Between the brim of a hot pan and the steel deck above it, a seal must keep nitrogen and solvent vapour, at about 2 mbar, out of the electrics below, and also lead the gas along the deck. From the pan's centre, the brim measures 261 × 236 mm outside and is flat from 112 mm outwards; the gap to the deck is 4 mm, and folded and welded sheet makes it uneven. Gas enters through a 6 mm bore in the brim at (120.5, 0) and leaves by one at (−120.5, 0), and each must serve two rows of 2 mm deck holes at x 118 and 123, or −118 and −123, that reach y ±96. Pilots of 5 mm diameter cross the gap at (120.5, 108) and (−120.5, −108), the faces are estimated to reach 190 °C, and 200 seals a year are needed.

An uneven gap between thin sheets needs a seal that yields under little force. Soft silicone foam does so and is rated for 200 °C, which leaves only 10 °C in hand. It is laser cut flat, with no die to pay for at 200 a year.

The foam is 6 mm thick when free and is squeezed by a third to 4 mm, so it follows the errors of the folded parts.

The frame measures 260 × 234 mm, just inside the brim, and its 224 mm square opening starts where the brim turns flat. At front and rear it is 18 mm wide, enough for a slot of 198 × 9 mm. Each slot joins one gas bore to all its deck holes, with 1 mm to spare beside the rows, and leaves 4 mm of foam inside and 5 mm outside as the seal. Holes of 7 mm clear the pilots by 1 mm all round.

The part in CadQuery (millimetres):

```python
"""Deck gasket. Seals the pan to the deck. Its rear slot spreads nitrogen under the deck holes, its front slot collects the exhaust.
Drawn at its free thickness; the deck squeezes it by a third"""

import cadquery as cq

VENT_ROWS = {118: 19, 123: 20}
PAN_W = 222
PILOT_D = 5
PILOT_Y = 108
GASKET = (260, 234)
GASKET_T = 6
PLENUM = (198, 9)
PLENUM_X = sum(VENT_ROWS) / 2
BOSSES, PILOTS = [(PLENUM_X, 0), (-PLENUM_X, 0)], [(PLENUM_X, PILOT_Y), (-PLENUM_X, -PILOT_Y)]

window = cq.Workplane("XY").box(PAN_W + 2, PAN_W + 2, GASKET_T).edges("|Z").fillet(1)

result = (
    cq.Workplane("XY")
    .box(*GASKET, GASKET_T)
    .edges("|Z")
    .fillet(7)
    .cut(window)
    .faces(">Z")
    .workplane(origin=(0, 0, 0))
    .pushPoints(BOSSES)
    .slot2D(*PLENUM, 90)
    .cutThruAll()
    .pushPoints(PILOTS)
    .hole(PILOT_D + 2)
)
```
